We need an eye for the left-hand end of a robot's levelling rod, 600 a year. It swings on a fixed pin beside a boss. Measured from the boss's face, the rod's axis lies at 20 mm, and the pin's 20 mm journal starts at 7 mm, behind a 25 mm shoulder. Two sealed 6004 bearings (42 × 12 mm) sit side by side on the journal.

The rod's end has an M24 × 1.5 left-hand thread, from 60 to 100 mm from the pin's axis. A 12 mm lock nut goes on it, and the rod must adjust by 4 mm each way at this end. The eye has to be held with a spanner while the nut is locked. In a crash the rod pulls or pushes with 7.1 kN. The hall is wet and dusty.

Length comes from the thread. Its 40 mm less 12 for the nut and 4 for adjustment leaves 24 mm in the eye, so the eye ends 84 mm from the pin. I tap it 32 mm deep, which covers the adjustment. The shank is 31 mm, so 7.1 kN pulls its threaded wall to 24 MPa.

The head is a 60 mm ball cut to two flat cheeks 32 mm apart. The near cheek clears the boss by 4 mm. That is too little for a spanner's jaw, and the rod is set with the eye on its pin, so the cheeks can't hold the eye while the nut is locked. The shank has two flats for that, 27 mm apart, parallel to the cheeks and from 30 to 45 mm from the pin's axis, which is clear of the boss and short of the thread. Inside the near cheek a 3 mm lip locates both bearings at 7 mm, with a 36 mm hole that lets the pin's shoulder through. On the open side a groove in the 42 mm seat takes the circlip that keeps them in. Direct stress beside the bearings is about 15 MPa.

Ball and shank are turned in one profile from C45 bar; cheeks, flats, seat and groove are then milled.

The part in build123d (millimetres):

```python
"""Left rod eye. Its thread is left-handed; the model shows it as a plain bore.

The pin's axis is z and the rod's is x. The boss's face lies at z = 20, and the open side with the circlip faces -z.
"""

import math
from typing import NamedTuple
from build123d import *

PITCH = {3: 0.5, 4: 0.7, 5: 0.8, 6: 1, 8: 1.25, 10: 1.5, 12: 1.75, 16: 2}
STOCK = 3  # a seat's cutting tool starts at twice this above its face
LEAD = 0.8  # lead-in chamfer of seats, spigots and shaft ends
POINT = 0.3  # length of a drill's point, in diameters


class Holes(NamedTuple):
    """A pattern of holes that go down from a plane. kind: drill, tap or ream; head: a counterbore (d, depth) or a countersink (d,); gallery: how deep the core drill runs on."""

    plane: Plane
    spots: list
    d: float
    depth: float
    kind: str = "drill"
    through: bool = False
    head: tuple = ()
    fine: float = 0
    gallery: float = 0

    @property
    def pitch(self):
        return self.fine or PITCH[self.d]

    @property
    def core(self):
        return round(self.d - self.pitch + 0.001, 1) if self.kind == "tap" else round(self.d - 0.2, 1) if self.kind == "ream" else self.d

    @property
    def drilled(self):
        return self.gallery or self.depth + (2 * self.pitch if self.kind == "tap" else 1.5 if self.kind == "ream" else 0)

    def places(self, lift=0):
        return [self.plane.location * Pos(x, y, lift) for x, y in self.spots]


class Seat(NamedTuple):
    """A stepped bore that goes down from a plane: (diameter, depth) of each step."""

    plane: Plane
    steps: list


def under(z, x=0, y=0):
    return Plane((x, y, z), (1, 0, 0), (0, 0, -1))


def polar(r, angle):
    return r * math.cos(math.radians(angle)), r * math.sin(math.radians(angle))


CENTRE = [(0, 0)]
B6004 = (20, 42, 12)
EYE_D, EYE_W, EYE_LIP, EYE_LIP_D, EYE_SHANK, EYE_L, EYE_THREAD_L = 60, 32, 3, 36, 31, 84, 32
FLATS, FLATS_X, FLATS_L = 27, 37.5, 15  # on the shank, for the spanner that holds the eye: across, middle from the pin's axis, length
CLIP_D = 44.5
CLIP_GROOVE = 2
ROD_THREAD = 24
ROD_PITCH = 1.5
EYE_TAP = Holes(Plane.YZ.offset(EYE_L), CENTRE, ROD_THREAD, EYE_THREAD_L, "tap", fine=ROD_PITCH)
EYE_SEAT = Seat(under(-EYE_W / 2), [(B6004[1], EYE_W - EYE_LIP), (EYE_LIP_D, EYE_W + 1)])
CLIP_Z = EYE_W / 2 - EYE_LIP - 2 * B6004[2]


def arc(centre, a, b, way):
    """An arc from a to b about the centre, anticlockwise if way > 0."""
    start, end = (math.atan2(p.Y - centre.Y, p.X - centre.X) for p in (a, b))
    sweep = (end - start) % math.tau if way > 0 else -((start - end) % math.tau)
    return Edge.make_three_point_arc(a, centre + Vector(*polar((a - centre).length, math.degrees(start + sweep / 2))), b)


def rounded_polygon(points):
    """A closed outline through points (x, y), or (x, y, r) for a rounded corner."""
    stops = []
    for before, here, after in zip(points[-1:] + points[:-1], points, points[1:] + points[:1]):
        corner = Vector(here[:2])
        if len(here) == 2:
            stops.append((corner, corner, None))
            continue
        back, on = (Vector(before[:2]) - corner).normalized(), (Vector(after[:2]) - corner).normalized()
        half = math.acos(back.dot(on)) / 2
        a, b = corner + back * (here[2] / math.tan(half)), corner + on * (here[2] / math.tan(half))
        stops.append((a, b, Edge.make_three_point_arc(a, corner + (back + on).normalized() * (here[2] / math.sin(half) - here[2]), b)))
    return Wire([edge for (_, b, bend), (a, _, _) in zip(stops, stops[1:] + stops[:1]) for edge in (bend, Edge.make_line(b, a)) if edge])


def spun(profile, plane=Plane.XY):
    """A profile of (r, z) turned about the plane's z."""
    return plane * Solid.revolve(Plane.XZ * Face(rounded_polygon(profile)), 360, Axis.Z)


def cut_holes(*patterns):
    for holes in patterns:
        r, core, above = holes.d / 2, holes.core / 2, 1.5
        mouth = [(r, above)]
        if len(holes.head) == 2:
            mouth = [(holes.head[0] / 2, above), (holes.head[0] / 2, -holes.head[1]), (r, -holes.head[1])]
        elif holes.head:
            mouth = [(holes.head[0] / 2 + above, above), (r, r - holes.head[0] / 2)]
        if holes.through:
            foot = [(r, -holes.depth - 0.5), (0, -holes.depth - 0.5)]
        else:
            foot = [(r, -holes.depth), *([(core, -holes.depth), (core, -holes.drilled)] if core < r else []), (0, -holes.drilled - POINT * holes.core)]
        tool = spun([(0, above), *mouth, *foot])
        add([place * tool for place in holes.places()], mode=Mode.SUBTRACT)


def cut_seats(*seats):
    for seat in seats:
        profile, level = [(0, 2 * STOCK), (seat.steps[0][0] / 2 + LEAD, 2 * STOCK)], 0
        for d, depth in seat.steps:
            profile += [(d / 2 + LEAD, -level), (d / 2, -level - LEAD), (d / 2, -depth)]
            level = depth
        add(spun([*profile, (0, -level)], seat.plane), mode=Mode.SUBTRACT)


def eye_outline():
    """Ball head, blend and shank of a rod eye, as (along, radius): the edges from the shank's end to the crown."""
    r, shank, blend_r = EYE_D / 2, EYE_SHANK / 2, 8
    centre = Vector(math.sqrt((r + blend_r) ** 2 - (shank + blend_r) ** 2), shank + blend_r)
    neck, waist = Vector(centre.X, shank), centre * (r / (r + blend_r))
    points = [(EYE_L, 0), (EYE_L, shank - 1), (EYE_L - 1, shank), neck]
    return [*(Edge.make_line(a, b) for a, b in zip(points, points[1:])), arc(centre, neck, waist, -1), arc(Vector(), waist, Vector(*polar(r, 150)), 1)]


def eye_blank():
    outline = eye_outline()
    crown = outline[-1] @ 1
    with BuildPart() as part:
        revolve(Face(Wire([*outline, Edge.make_line(crown, (crown.X, 0)), Edge.make_line((crown.X, 0), (EYE_L, 0))])), Axis.X)
    return part.part


with BuildPart() as part:
    add(eye_blank())
    Box(3 * EYE_L, 2 * EYE_D, EYE_W, mode=Mode.INTERSECT)
    with Locations((FLATS_X, 0, (FLATS + EYE_SHANK) / 2), (FLATS_X, 0, -(FLATS + EYE_SHANK) / 2)):
        Box(FLATS_L, EYE_SHANK, EYE_SHANK, mode=Mode.SUBTRACT)
    cut_seats(EYE_SEAT)
    with Locations((0, 0, CLIP_Z - CLIP_GROOVE / 2)):
        Cylinder(CLIP_D / 2, CLIP_GROOVE, mode=Mode.SUBTRACT)
    cut_holes(EYE_TAP)

result = part.part
```
